Two of these hold up the nose of a 500 g drone, so 120,000 are needed a year. Each folds inward by 90° under its arm. Datum: the pin's axis, with the leg standing; x outward, y along the pin, z up, in mm.

- Pin: 2 mm. The cheeks on either side are 11.3 apart.
- The arm's flat underside is 3.8 above the pin and takes the landing load, up to 4.9 N on one foot. The leg must not fold under it.
- Two 2.5 mm balls with a 2.4 mm spring between them press into grooves in the cheeks, on a line at x 0.9, z −5.6.
- Folded, the leg comes to rest on a bar 15 inboard of the pin and 3.2 above it.
- A rubber foot has its top face at z = −37.9. Its stem is 2.6 x 3.4 and 3 long, with a barb of 3 x 3.8 above.
- Grass, grit and damp are normal.

Landing load must reach the arm without loading the pin. The leg's top therefore rises into a heel that ends 0.03 mm below the arm's underside. The foot stands 0.15 mm outside the pin, so weight turns the leg onto its heel and not inward. The heel's inner corner is cut away so that the leg can fold.

PA6-GF30 suits the thin, stiff shape and the moving balls. It is injection moulded as a hollow taper, 6.9 x 11 mm at the pin and 5.8 x 8.6 mm at the foot. One core runs right through. It leaves 1.1 to 1.7 mm in the inner and outer walls, but 2.7 to 2.8 mm in the side walls, where the balls slide; these cool last and set the moulding time. Its lower end, 2.4 x 3.2 mm, grips the rubber stem, and the hole widens above for the barb.

The 2.2 mm pin hole and the 2.7 mm bore for balls and spring are parallel, so one slide on each side makes that side's half of both. The slides' pins stop against the core, and draw back before it does. The inner face is 3.2 mm from the axis where the folded leg meets its bar.

The model, in FreeCAD:

```python
"""Leg."""

import math
import FreeCAD as App
import Part
from FreeCAD import Vector

DRAFT = 0.6
FRONT = dict(z=43)
LEG_Z = -3.8
LEG_T = 6.9
LEG_W = 11
PAD_T = 1.3
LEG_L = FRONT["z"] + LEG_Z - PAD_T
TOE = (5.8, 8.6)
TOE_U = 0.15
STEM = (2.4, 3.2)
BALL = 2.5
BALL_AT = (0.9, -5.6)
PIN_BORE = 2.2


def outline(w, h, z, r, x=0):
    """A rectangle w by h at height z, centred on x, with corners of radius r."""
    arcs = []
    for i, (sx, sy) in enumerate([(1, 1), (-1, 1), (-1, -1), (1, -1)]):
        centre = Vector(x + sx * (w / 2 - r), sy * (h / 2 - r), z)
        circle = Part.Circle(centre, Vector(0, 0, 1), r)
        arcs.append(Part.ArcOfCircle(circle, i * math.pi / 2, (i + 1) * math.pi / 2))
    edges = []
    for a, b in zip(arcs, arcs[1:] + arcs[:1]):
        edges += [a.toShape(), Part.LineSegment(a.EndPoint, b.StartPoint).toShape()]
    return Part.Wire(edges)


def hole(x, z, d):
    """A bore along y, d across, through the whole leg."""
    return Part.makeCylinder(d / 2, 2 * LEG_W, Vector(x, -LEG_W, z), Vector(0, 1, 0))


def make_leg():
    """About its pin; a hollow taper that stands between the arm's two cheeks."""
    heel = -LEG_Z - 0.03
    leg = Part.makeLoft([
        outline(LEG_T, LEG_W, 0, 1.2),
        outline(LEG_T - 0.14, LEG_W - 0.2, -6, 1.3),
        outline(*TOE, -LEG_L, 2, TOE_U),
    ], True, True)

    # the heel bears on the arm's underside when the leg stands
    d = heel * math.tan(math.radians(DRAFT))
    block = Part.makeLoft([
        outline(LEG_T, LEG_W, 0, 1.2),
        outline(LEG_T - 2 * d, LEG_W - 2 * d, heel, 1.2 - d),
    ], True, True)
    points = [(-LEG_T, 0.5), (-LEG_T / 2, 1.2), (0, heel), (-LEG_T, heel)]
    profile = Part.makePolygon([Vector(x, -LEG_W, z) for x, z in points + points[:1]])
    relief = Part.Face(profile).extrude(Vector(0, 2 * LEG_W, 0))
    leg = leg.fuse(block.cut(relief)).removeSplitter()

    hollow = Part.makeLoft([
        outline(4.7, 5.5, heel, 0.6),
        outline(4.4, 5.2, -6, 0.6),
        outline(*STEM, -LEG_L, 0.6, TOE_U),
    ], True, True)
    leg = leg.cut(hollow)
    leg = leg.cut(hole(0, 0, PIN_BORE))
    leg = leg.cut(hole(*BALL_AT, BALL + 0.2))  # bore for spring and balls
    return leg.removeSplitter()


result = make_leg()
Part.show(result)
```
